The top cross bar of a quadcopter's camera cage is a knurled aluminium standoff, 4.7 mm in diameter and 20 mm long between two flat plates. This part covers the bar, so that the knurl does not scuff the action camera and strap that may touch it. It goes on from one end before the second plate is fitted, and must not hold the plates apart. It takes knocks in crashes, in dust and damp. 400 pieces are wanted a year.

A plain sleeve does the job. It is printed in PA12, which is tough and needs no mould at 400 a year.

PA12 does not stretch over a knurl, so the bore is 5.1 mm, 0.4 mm over the bar, and the sleeve slides on by hand. The length is 19.6 mm. The 0.4 mm left over makes sure that the plates clamp on the bar and never on the sleeve.

The outside is 7.8 mm, which gives a wall of 1.35 mm. Both ends of the bore have a 0.3 mm chamfer to lead it onto the bar. The sleeve is free to turn, which does no harm here.

The model, in build123d:

```python
"""Standoff cover."""

from build123d import *

STANDOFF_D = 4.7
BUMPER_T = 4
CAGE_WIDTH = 28  # between the cage's side plates; the two plates that the bar joins lie inside them, each BUMPER_T thick
CAGE_IN = CAGE_WIDTH / 2
BUMPER_IN = CAGE_IN - BUMPER_T
PRINT_PLAY = 0.4  # a stiff print has to slide where TPU would stretch
SLEEVE_BORE, SLEEVE_L = STANDOFF_D + PRINT_PLAY, 2 * BUMPER_IN - PRINT_PLAY
COVER_D, LEAD_IN = 7.8, 0.3

with BuildPart() as cover:
    with BuildSketch():
        Circle(COVER_D / 2)
        Circle(SLEEVE_BORE / 2, mode=Mode.SUBTRACT)
    extrude(amount=SLEEVE_L)
    chamfer(cover.edges().filter_by(GeomType.CIRCLE).group_by(SortBy.RADIUS)[0], LEAD_IN)

result = cover.part
```
